- Front half of the cabinet round a cart's shielded calibrator. It is visible, and wiped down daily.
- Datum: on the base, at the middle of the joint with the rear half; x right, y back, z up.
- The rear half has the same outline, 310 mm wide, and is joined to this one for good along both sides at y = 0.
- The cabinet's front face lies at y = -134.
- A lift-off cap, 313 mm wide inside, rests on the top edge at z = 572.5.
- Held down by M5 screws coming up through the base at x ±133, y -52; no hand reaches inside.
- The calibrator's shield, 224 mm across and centred at (0, 9), is already standing when the cabinet is lowered over it.
- Carries the cap and a leaning hand.
- 60 a year.

The cabinet comes down over a finished stack, so nothing may reach inward except where the shield leaves room, and the fixings have to bring their own threads.

A U of 1.5 mm DC01 with two bends makes the front and half of each side: 310 mm wide, 134 deep and 572.5 high. Two such halves stay open to the press brake, which a closed box wouldn't. The side seams are welded and dressed before coating.

At the foot of each side a tab 36 mm wide is folded in, between relief slots that keep the bend from tearing the wall. It reaches 32 mm inward, to x = 123, and its nearest corner, at y = -34, passes the shield's 112 mm radius with 18 mm to spare. A 6.4 mm hole, 22 mm from the outer face, takes a self-clinching M5 nut, so the screws need no counter-hold. The folds have a 1.5 mm inside radius.

The model, in OpenSCAD:

```openscad
// Front shell.

$fn = 96;

SHEET = 1.5;
CLINCH_5 = 6.4;  // M5 self-clinching nut: shank

BASE_TOP = 142;
CABINET_W = 310;
FRONT_D = 268;
FRONT_TOP = 716;
FRONT_H = FRONT_TOP - SHEET - BASE_TOP;
TAB_W = 36;  // feet folded in from a wall, and screwed from under the deck
TAB_L = 32;
TAB_HOLE = 22;
FEET_PITCH = 104;  // front to back

eps = 0.01;

module rounded(w, h, r) {
    offset(r = r) square([w - 2 * r, h - 2 * r], center = true);
}

// Closed section of sheet with square bends, w by h outside.
module folded(w, h, t) {
    difference() {
        rounded(w, h, 2 * t);
        rounded(w - 2 * t, h - 2 * t, t);
    }
}

// A tab folded in from the foot of the wall at x = wall.
module foot(wall, y, width, length, rise) {
    translate([wall, y + width / 2, 0])
        rotate([90, 0, 0])
            linear_extrude(width)
                intersection() {
                    translate([-length, length]) folded(2 * length, 2 * length, SHEET);
                    // runs eps up into the wall
                    translate([-length, -1]) square([length + 1, rise + eps + 1]);
                }
}

// two halves, welded together down the sides and dressed flush
module front_half() {
    x = CABINET_W / 2;
    y = -FEET_PITCH / 2;
    rise = 3 * SHEET;

    difference() {
        linear_extrude(FRONT_H)
            intersection() {
                folded(CABINET_W, FRONT_D, SHEET);
                translate([-CABINET_W, -FRONT_D]) square([2 * CABINET_W, FRONT_D]);
            }
        // relief slots either side of each foot
        for (side = [-1, 1])
            translate([side * x - 2 * SHEET, y - TAB_W / 2 - SHEET, -eps])
                cube([4 * SHEET, TAB_W + 2 * SHEET, rise + eps]);
    }

    for (m = [0, 1])
        mirror([m, 0, 0])
            difference() {
                foot(x, y, TAB_W, TAB_L, rise);
                translate([x - TAB_HOLE, y, -eps])
                    cylinder(d = CLINCH_5, h = SHEET + 2 * eps);
            }
}

front_half();
```
